This part sits in the nose of a robot's wrist and holds the output bearing in line with a cup-type strain wave gear.

Count forward from the seat in the nose. The nose's bore is 54 mm from there on and 24.7 mm deep; behind the seat it is 44 mm for 3.8 mm. Four M2.5 threads in the seat lie on a 48.6 mm circle. The gear's fixed ring is 40 mm across, with its front face at -1.5 and six screw holes on a 35 mm circle; an adapter behind it has the M2.5 threads. An O-ring, 30 × 0.6 mm, seals that face. The flexing cup, 27.7 mm across, reaches forward to 15.7, where a turning hub 34 mm across begins. The crossed roller bearing, 30 × 41 × 5 mm, lies from 17.2 to 22.2, and a separate ring clamps it from the front. Loads are 120 N at 17 mm from the bearing's middle, and 8.3 N m of gear torque. We build 1,000 a year.

Gear and bearing must share one axis, so one turned piece of 7075-T6 carries both. It fits the nose at 53.96 mm and rests on the seat. A 43.6 mm skirt reaches 3.5 mm behind it, and its 40.02 mm counterbore centres the gear's ring.

From there forward a 29 mm bore clears the flexing cup by 0.6 mm, a 36.5 mm step clears the turning hub, and a 41 mm seat takes the rear 3 mm of the bearing. The front 2 mm stand out for the clamping ring. A recess 0.45 mm deep squeezes the 0.6 mm O-ring by a quarter.

Six M2.5 screws go in from the front and clamp the gear's ring between housing and adapter. At 8.3 N m each carries 8.3 / 0.0175 / 6 = 79 N. Their heads sink below the bearing in 5 mm counterbores, which leave only 0.5 mm of wall to the cup's bore for 2.8 mm and then open into the step round the hub. Grease can reach the heads there, so they are bedded in sealant.

The part in build123d (millimetres):

```python
"""J6 housing. z points forward along its axis, and the seat in the nose lies at z = 41.3."""

import math
from collections import namedtuple
from build123d import *

def polar(centre, radius, angle):
    return centre[0] + radius * math.cos(math.radians(angle)), centre[1] + radius * math.sin(math.radians(angle))


PLAY = 0.04
CLEAR = {2: 2.4, 2.5: 2.9, 3: 3.4, 4: 4.5, 5: 5.5, 10: 12}
COUNTERBORE = {2: 4.2, 2.5: 5, 4: 8}
Cup = namedtuple("Cup", "od width pcd screw pd depth boss floor bore out_pcd out_count")  # strain wave sets: circular spline, then flexspline
CUP_11 = Cup(40, 5, 35, 2.5, 27.94, 17.2, 17.8, 2.4, 6, 12, 6)  # cup set 11
Bearing = namedtuple("Bearing", "bore od width flange", defaults=[(0, 0)])
ROLLER_BEARING = Bearing(30, 41, 5)
ORing = namedtuple("ORing", "bore cord recess depth")  # each is squeezed by a quarter in a recess that faces a circular spline
J6_O_RING = ORing(30, 0.6, 31.4, 0.45)
WRIST_FRONT = 66
J6_D, J6_SEAT, J6_GEAR, J6_PILOT, J6_SKIRT, J6_PCD, J6_BORE, J6_SCREW_SEAT = 54, 41.3, 39.8, 2, 43.6, 48.6, 29, 53.5  # the housing's seat in the wrist; its face for the circular spline
ROLLER_TOP = WRIST_FRONT - 2.5
J6_TOP = WRIST_FRONT - 4.5


def level(z, at=(0, 0), facing=1):
    return Location(Plane((*at, z), x_dir=(1, 0, 0), z_dir=(0, 0, facing)))


def ring(frame, pcd, count, start=0):
    return [frame * Pos(*polar((0, 0), pcd / 2, start + 360 * k / count)) for k in range(count)]


def rod(frame, d, a, b):
    """A round from a to b along the frame's z."""
    return Solid.make_cylinder(d / 2, abs(b - a)).moved(frame * Pos(0, 0, min(a, b)))


def spun(points):
    """A round from its half section (diameter, z)."""
    return Solid.revolve(Face(Wire.make_polygon([(d / 2, 0, z) for d, z in points])), 360, Axis.Z)


def cut(*tools):
    add([solid for tool in tools for solid in (tool if isinstance(tool, list) else [tool])], mode=Mode.SUBTRACT)


def drilled(places, d, depth, above=0.6):
    return [rod(place, d, -depth, above) for place in places]


def stepped(*steps):
    """A profile from steps (diameter, from, to)."""
    return [point for d, a, b in steps for point in ((d, a), (d, b))]


def broken(profile, way, size=0.3):
    """The same with its outside (way 1) or bore (way -1) edges chamfered, as lead-ins."""
    out, last = [], len(profile) - 1
    for k, (d, z) in enumerate(profile):
        mate, along = (profile[k - 1], 1) if k % 2 == 0 else (profile[min(k + 1, last)], -1)
        edge = min(size, abs(mate[0] - d) / 5 if 0 < k < last else size, abs(profile[k + along][1] - z) / 3)
        if k in (0, last) or way * (d - mate[0]) > 0:
            out += [(d - 2 * way * edge, z), (d, z + along * edge)][::along]
        else:
            out.append((d, z))
    return out


Turned = namedtuple("Turned", "outside bore")


def profile(outside, bore=(), lead=0.3, mouth=0.3):
    return Turned(broken(stepped(*outside), 1, lead), broken(stepped(*bore), -1, mouth) if bore else [])


def turned(shape):
    ends = [(0, shape.outside[-1][1]), (0, shape.outside[0][1])]
    return spun([*shape.outside, *(shape.bore[::-1] or ends)])


J6_FOOT = J6_GEAR - J6_PILOT
HUB_REAR = J6_GEAR + CUP_11.depth
ROLLER_Z = ROLLER_TOP - ROLLER_BEARING.width
ROLLER_LAND = 36.5
J6_HOUSING = profile([(J6_SKIRT, J6_FOOT, J6_SEAT), (J6_D - PLAY, J6_SEAT, J6_TOP)],
                     [(CUP_11.od + PLAY / 2, J6_FOOT, J6_GEAR), (J6_O_RING.recess, J6_GEAR, J6_GEAR + J6_O_RING.depth), (J6_BORE, J6_GEAR + J6_O_RING.depth, HUB_REAR - 0.7),
                      (ROLLER_LAND, HUB_REAR - 0.7, ROLLER_Z), (ROLLER_BEARING.od, ROLLER_Z, J6_TOP)])
SPLINE_HOLES = ring(level(J6_TOP), CUP_11.pcd, 6)

with BuildPart() as housing:
    add(turned(J6_HOUSING))
    cut(drilled(ring(level(WRIST_FRONT), J6_PCD, 4), CLEAR[2.5], 26), drilled(SPLINE_HOLES, CLEAR[2.5], 26))
    cut(drilled(SPLINE_HOLES, COUNTERBORE[2.5], J6_TOP - J6_SCREW_SEAT))

result = housing.part
```
